- Sits on a small solar motor's shaft and drives a toy rover's axle gear.
- Datum: the motor's face; distances run out along the shaft, in mm.
- Shaft: 2.0 across over a knurled tip, ending at 10.5 with a 0.2 chamfer. A boss round it stands 0.7 high.
- Gear: 48 teeth, module 0.5, 20°, tips 25 across, roots 22.3, teeth thinned by 0.22. It lies at 6.35 to 8.35 and floats 0.5 each way. Ratio 4.8.
- Centres: 14.4 to 14.9.
- Room: a wheel comes in to 24.3, and the deck lies 4.9 below the shaft's axis.
- Up to 1,800 rpm; 1.2 mN·m at stall; humidity to 80 %.
- Pushed on by hand with at most 120 N, and must stop at the right depth by itself.
- 20,000 a year.

The ratio asks for 10 teeth, few enough to be badly undercut at 20°. Shifting them out by 0.4 module nearly cures that and makes the tips 6.4 mm across. Acetal runs dry and holds its size in damp air.

The pinion is 10 mm long and covers the gear at every float. One half of the mould forms all the teeth, so no seam crosses them. Only the 2 mm nearest the motor has draft, and the gear just comes up to its edge at full float.

Nothing outside can stop the pinion at the right depth, so the stop is inside: a web 1 mm thick, 6.65 mm down the bore, meets the shaft's end. That leaves 3.15 mm to the boss. The web has a 1.2 mm hole.

A 2.05 mm guide leads to a 1.95 mm bore that grips the last 2 mm of knurl. I estimate a push of 97 N, to be tested, with the shaft's far end backed.

The model, in CadQuery:

```python
"""Pinion. z = 0 is the end toward the motor."""

from math import acos, cos, degrees, pi, radians, sin, tan
import cadquery as cq

SHAFT_D = 2  # axles and motor shaft: the 2 mm standard of hobby gears and wheels
DRAFT = 1
PRESS, BORE_LEAD = 0.05, 0.3  # interference on the diameter, and lead-in
PINION_GRIP = 2
PINION_BORE = SHAFT_D - PRESS
PINION_GUIDE_D, PINION_STOP_D, PINION_STOP_L = 2.05, 1.2, 1  # the motor's shaft ends on a pierced web in the bore
MODULE, PRESSURE_ANGLE = 0.5, 20
PINION_TEETH = 10
PINION_SHIFT = 0.4  # in modules
TOOTH_DEPTH = 2.7 * MODULE
ROOT_ROUND = 0.15  # height of the round at the bottom of a gap
UNDERCUT = 0.06  # of the pinion's flanks under the base circle, where the gear's tips pass
PINION_L, PINION_Y = 10, -10
PINION_DRAFTED = 2  # this length of its teeth has draft, at the motor's end and clear of the gear
MOTOR_L = 12.3
MOTOR_SHAFT_OUT = 10.5
SHAFT_CHAMFER = 0.2
PINION_ON_SHAFT = MOTOR_L / 2 + MOTOR_SHAFT_OUT + PINION_Y


def polar(radius, angle):
    return radius * cos(radians(angle)), radius * sin(radians(angle))


def drafted(size, height, angle=DRAFT):
    return size - height * tan(radians(angle))


def gear_outline(workplane, teeth, shift=0):
    """Involute teeth, the first on +x; each flank is an arc through three points of its involute."""
    pitch_r = MODULE * teeth / 2
    base_r, tip_r = pitch_r * cos(radians(PRESSURE_ANGLE)), pitch_r + MODULE * (1 + shift)
    thickness = MODULE * (pi / 2 + 2 * shift * tan(radians(PRESSURE_ANGLE)))
    root_r = tip_r - TOOTH_DEPTH
    round_r = root_r + ROOT_ROUND
    start_r = max(base_r, round_r)
    middle_r = (start_r + tip_r) / 2

    def involute(r):
        return degrees(tan(acos(base_r / r)) - acos(base_r / r))

    def half_tooth(r):
        return degrees(thickness / (2 * pitch_r)) + involute(pitch_r) - (involute(r) if r >= base_r else degrees(UNDERCUT / r))

    step = 360 / teeth
    outline = workplane.moveTo(*polar(round_r, -half_tooth(round_r)))
    for at in (step * k for k in range(teeth)):
        if round_r < start_r:
            outline = outline.lineTo(*polar(start_r, at - half_tooth(start_r)))
        outline = (
            outline
            .threePointArc(polar(middle_r, at - half_tooth(middle_r)), polar(tip_r, at - half_tooth(tip_r)))
            .threePointArc(polar(tip_r, at), polar(tip_r, at + half_tooth(tip_r)))
            .threePointArc(polar(middle_r, at + half_tooth(middle_r)), polar(start_r, at + half_tooth(start_r)))
        )
        if round_r < start_r:
            outline = outline.lineTo(*polar(round_r, at + half_tooth(round_r)))
        outline = outline.threePointArc(polar(root_r, at + step / 2), polar(round_r, at + step - half_tooth(round_r)))
    return outline.close()


grip_from, web_top = PINION_ON_SHAFT - SHAFT_CHAMFER - PINION_GRIP, PINION_ON_SHAFT + PINION_STOP_L
guide, bore, stop = PINION_GUIDE_D / 2, PINION_BORE / 2, PINION_STOP_D / 2
mouth = drafted(guide, -grip_from, DRAFT / 2)

teeth = gear_outline(cq.Workplane("XY", origin=(0, 0, PINION_DRAFTED)), PINION_TEETH, shift=PINION_SHIFT)
outline = teeth.val()
motor_end = outline.offset2D(drafted(0, PINION_DRAFTED), "intersection")[0].translate(cq.Vector(0, 0, -PINION_DRAFTED))
pinion = teeth.extrude(PINION_L - PINION_DRAFTED).union(cq.Workplane(obj=cq.Solid.makeLoft([outline, motor_end])))

# lead-in, guide, grip, the web that stops the shaft, and the cored outer end
core = (
    cq.Workplane("XZ")
    .polyline([(0, 0), (mouth + BORE_LEAD, 0), (mouth, BORE_LEAD), (guide, grip_from - BORE_LEAD), (bore, grip_from), (bore, PINION_ON_SHAFT),
               (stop, PINION_ON_SHAFT), (stop, web_top), (drafted(bore, PINION_L - web_top), web_top), (bore, PINION_L), (0, PINION_L)])
    .close()
    .revolve(360, (0, 0, 0), (0, 1, 0))
)

result = pinion.cut(core)
```
